Design the core of a small tracked robot, to which everything else is fixed. Datum: floor, midway between the tracks; x sideways, y back, z up, in mm.

- Battery 68 x 20 x 37, in from below: centre y -14, z 23 to 60, with 2 of padding above.
- Two 25 mm motors along x at y 21.2, z 36.5, entering from the sides as far as x ±6.5.
- Screws of 2.6 at x ±45.7, (y, z): track pods (-24, 57), (24, 57), (-14, 36); body shells (3, 57), (39, 50).
- Circuit board at z 69: (±29, -22), (±29, 43). Neck at z 86: (±36.8, -8), (±36.8, 26).
- Front panel at z 28.5: (±28, -42); its leads rise at (±14, -37.5). Belly cover at z 31.5: (0, -30.7), (0, 26).
- Snap-in sockets 9 x 5: both sides at y 13.5, z 57; facing down at (-20, -30).

One pod may carry the whole 18 N, at x 80.5. Indoors; 30,000 a year.

Everything must line up from one piece, so I make one ABS moulding: a box open below and behind, with a 2 mm deck at z 64. The battery and the service hand come from below, and the board and neck sit on top.

A cross wall separates the battery's bay, 20.4 wide, from the motors' bay. Ribs with ramps lead the pack to the middle. Arched slots in the side walls, open downward, clear each motor by 0.3. A shelf at z 47 reaches forward for the front panel's posts and the battery socket.

With 18 N at x 80.5, the lever to the bosses is 34.8, or 0.63 N m. The lower pod screw sits 21 below the upper two and takes 0.63 / 0.021 = 30 N.

The walls taper both ways from z 47, where the mould parts. Two side slides form the ten bosses and the socket windows. Long posts are cored to 3.4 to avoid thick plastic.

The model, in CadQuery:

```python
"""Chassis."""

import math
import cadquery as cq

DRAFT = 0.6
CORNER = 1  # inside radius between two walls of 2; outside it is one wall more
PILOT = 2.1
BOSS_D = 5.4
PILOT_DEPTH, SEAT = 7, 2  # SEAT: plastic under a screw's head
POST_D, POST_CORE = 6.6, 3.4  # long bosses, and their cores
SOCKET_SIZE = (9, 5)  # of the snap-in plugs and sockets
FAR = 200  # beyond the whole part
WHEEL_Y, WHEEL_Z = 38, 25
DRIVE_MODULE = 0.8
PINION_TEETH = 15
WHEEL_TEETH = 36
MOTOR_Z = 36.5
MOTOR_Y = WHEEL_Y - math.sqrt((DRIVE_MODULE * (PINION_TEETH + WHEEL_TEETH) / 2) ** 2 - (MOTOR_Z - WHEEL_Z) ** 2)
MOTOR_D = 25
MOTOR_ROOM = MOTOR_D + 0.6
TRACK_SCREWS = ((-24, 57), (24, 57), (-14, 36))
POD_SOCKET = (13.5, 57)
TORSO_SCREWS = ((3, 57), (39, 50))
CHASSIS_X, CHASSIS_BOSS_X, CHASSIS_Z, DECK_Z, SHELF_Z = 41, 45.7, 24.5, 64, 47
CHASSIS_FRONT, CHASSIS_REAR, SHELF_FRONT, SHELF_X = -26.5, 47, -48.5, 33
BATTERY = (68, 20, 37)
BATTERY_Y = -14
SOCKET = (-20, -30)  # the pack plugs in from below, behind the belly cover, with a finger's room on both sides
BELLY_X = 36.5
BELLY_SCREWS = ((0, -30.7), (0, 26))
BELLY_TUBE_TOP = 31.5
MOTION_Z = 69
MOTION_SCREWS = tuple((x, y) for x in (-29, 29) for y in (-22, 43))
NECK_SCREWS = tuple((x, y) for x in (-36.8, 36.8) for y in (-8, 26))
NECK_FOOT_Z = 86
SENSOR_SCREWS, SENSOR_SEAT = ((-28, -42), (28, -42)), 26.5


def lean(length, degrees=DRAFT):
    return length * math.tan(math.radians(degrees))


def block(x0, x1, y0, y1, start, end, draft=DRAFT):
    """A rectangular block from level start to end, which narrows by the draft toward the end."""
    wide, deep, less = x1 - x0, y1 - y0, 2 * lean(abs(end - start), draft)
    return (
        cq.Workplane("XY", origin=((x0 + x1) / 2, (y0 + y1) / 2, start))
        .rect(wide, deep)
        .workplane(offset=end - start)
        .rect(wide - less, deep - less)
        .loft(ruled=True)
    )


def pins(places, d, tip, root, plane="YZ"):
    """Bosses or holes of diameter d at the tip, which widen by the draft toward the root."""
    length = abs(root - tip)
    pin = cq.Solid.makeCone(d / 2, d / 2 + lean(length), length, cq.Vector(0, 0, 0), cq.Vector(0, 0, root - tip))
    return cq.Workplane(plane).workplane(offset=tip).pushPoints(places).eachpoint(lambda loc: pin.moved(loc), True)


def pilots(places, mouth, bottom, plane="YZ"):
    """Holes for thread-forming screws, with draft."""
    return pins(places, PILOT - lean(abs(mouth - bottom)), bottom, mouth, plane)


def chassis_posts():
    """Bosses that hang under deck and shelf: places, diameter, the level of their tips, and of what they hang from."""
    return (
        (SENSOR_SCREWS, POST_D, SENSOR_SEAT + SEAT, SHELF_Z),
        (BELLY_SCREWS[:1], 7.2, BELLY_TUBE_TOP, SHELF_Z),
        (BELLY_SCREWS[1:], 7.2, BELLY_TUBE_TOP, DECK_Z),
    )


def shelf():
    """The front shelf, with a radius on both sides of its root."""
    root, back, top, bottom = CHASSIS_FRONT + 0.05, CHASSIS_FRONT + 1, SHELF_Z, SHELF_Z - 2
    sag = CORNER * (1 - math.sqrt(0.5))
    return (
        cq.Workplane("YZ")
        .moveTo(SHELF_FRONT, bottom)
        .lineTo(root - CORNER, bottom)
        .threePointArc((root - sag, bottom - sag), (root, bottom - CORNER))
        .lineTo(back, bottom - CORNER)
        .lineTo(back, top + CORNER)
        .lineTo(root, top + CORNER)
        .threePointArc((root - sag, top + sag), (root - CORNER, top))
        .lineTo(SHELF_FRONT, top)
        .close()
        .extrude(SHELF_X, both=True)
        .edges("|Z and <Y")
        .fillet(3)
    )


plan, inner, sides = (-CHASSIS_X, CHASSIS_X, CHASSIS_FRONT, CHASSIS_REAR), CHASSIS_X - 2.2, (*TRACK_SCREWS, *TORSO_SCREWS)
front, rear, under = BATTERY_Y - BATTERY[1] / 2 - 0.2, BATTERY_Y + BATTERY[1] / 2 + 0.2, DECK_Z - 2
pack, cradle = BATTERY[0] / 2 + 0.3, MOTOR_ROOM / 2
window = [size + 0.2 for size in SOCKET_SIZE]


def room(y0, y1):
    return block(-inner, inner, y0, y1, under, 0, -DRAFT).edges("not <Z").fillet(CORNER)


def belly_rim(grow):
    return cq.Sketch().rect(2 * (inner + grow), rear - front + 2 * grow).vertices().fillet(CORNER + grow)


chassis = block(*plan, SHELF_Z, DECK_Z).edges(">Z").edges("not >Y").fillet(CORNER + 2)
chassis = chassis.union(block(*plan, SHELF_Z, CHASSIS_Z)).union(shelf())
chassis = chassis.cut(
    cq.Workplane("YZ")
    .polyline([(36, CHASSIS_Z - 1), (55, CHASSIS_Z - 1), (55, 40)])
    .close()
    .extrude(FAR, both=True)
)

# the battery's bay on both sides of its ribs, and the motors' bay
chassis = chassis.cut(room(front, BATTERY_Y - 1)).cut(room(BATTERY_Y + 1, rear)).cut(room(rear + 2.3, 70))

# the ribs' ramps lead the pack to the middle
ramp = [(inner + 1, 0), (inner + 1, 28), (pack + lean(22), 42), (pack, DECK_Z + 1)]
ramps = (
    cq.Workplane("XZ")
    .polyline(ramp + [(-x, z) for x, z in reversed(ramp)])
    .close()
    .extrude(FAR, both=True)
)
chassis = chassis.cut(room(front, rear).intersect(ramps))

chassis = chassis.cut(
    cq.Workplane("XY", origin=(0, BATTERY_Y, CHASSIS_Z + 1.4))
    .placeSketch(belly_rim(0.2), belly_rim(0.2 + lean(1.4, 30)).moved(cq.Location(cq.Vector(0, 0, -1.4))))
    .loft(ruled=True)
)

# cradles of the motors
chassis = chassis.cut(
    cq.Workplane("YZ")
    .center(MOTOR_Y, (MOTOR_Z + cradle) / 2)
    .rect(2 * cradle, MOTOR_Z + cradle)
    .extrude(FAR, both=True)
    .edges("|X and >Z")
    .fillet(cradle - 0.1)
)

for places, d, tip, top in chassis_posts():
    chassis = (
        chassis.union(pins(places, d, tip, top - 1, "XY"))
        .cut(pilots(places, tip, tip + PILOT_DEPTH, "XY"))
        .cut(pins(places, POST_CORE, tip + PILOT_DEPTH, top, "XY"))
    )

chassis = (
    chassis.union(pins(MOTION_SCREWS, BOSS_D, MOTION_Z, DECK_Z - 1, "XY"))
    .union(pins(NECK_SCREWS, POST_D - 0.2, NECK_FOOT_Z, under + 0.1, "XY"))
    .cut(pilots(MOTION_SCREWS, MOTION_Z, under, "XY"))
    .cut(pilots(NECK_SCREWS, NECK_FOOT_Z, NECK_FOOT_Z - PILOT_DEPTH, "XY"))
    .cut(pins(NECK_SCREWS, POST_CORE, NECK_FOOT_Z - PILOT_DEPTH, under - CORNER, "XY"))
)

for k in (-1, 1):
    pod_socket_window = (
        cq.Workplane("YZ", origin=(k * (CHASSIS_X - 2.7), 0, 0))
        .center(*POD_SOCKET)
        .rect(*window)
        .extrude(k * (CHASSIS_BOSS_X - CHASSIS_X + 2.7))
    )
    chassis = (
        chassis.union(pins(sides, BOSS_D, k * CHASSIS_BOSS_X, k * (CHASSIS_X - 1)))
        .cut(pilots(sides, k * CHASSIS_BOSS_X, k * (inner - 0.5)))
        .cut(pod_socket_window)
    )

# the battery's socket, and room for lead and fingers
chassis = chassis.cut(cq.Workplane("XY", origin=(*SOCKET, SHELF_Z - 3)).rect(*window).extrude(4))
chassis = chassis.cut(block(-BELLY_X, 6, CHASSIS_FRONT - 0.1, front + 1.5, SHELF_Z - 3.5, 0, -DRAFT))

# ways of the front panel's leads
chassis = chassis.cut(
    cq.Workplane("XY", origin=(0, 0, SHELF_Z - 3))
    .pushPoints([(-14, -37.5), (14, -37.5)])
    .rect(12, 7)
    .extrude(4)
    .edges("|Z")
    .fillet(2)
)

result = chassis
```
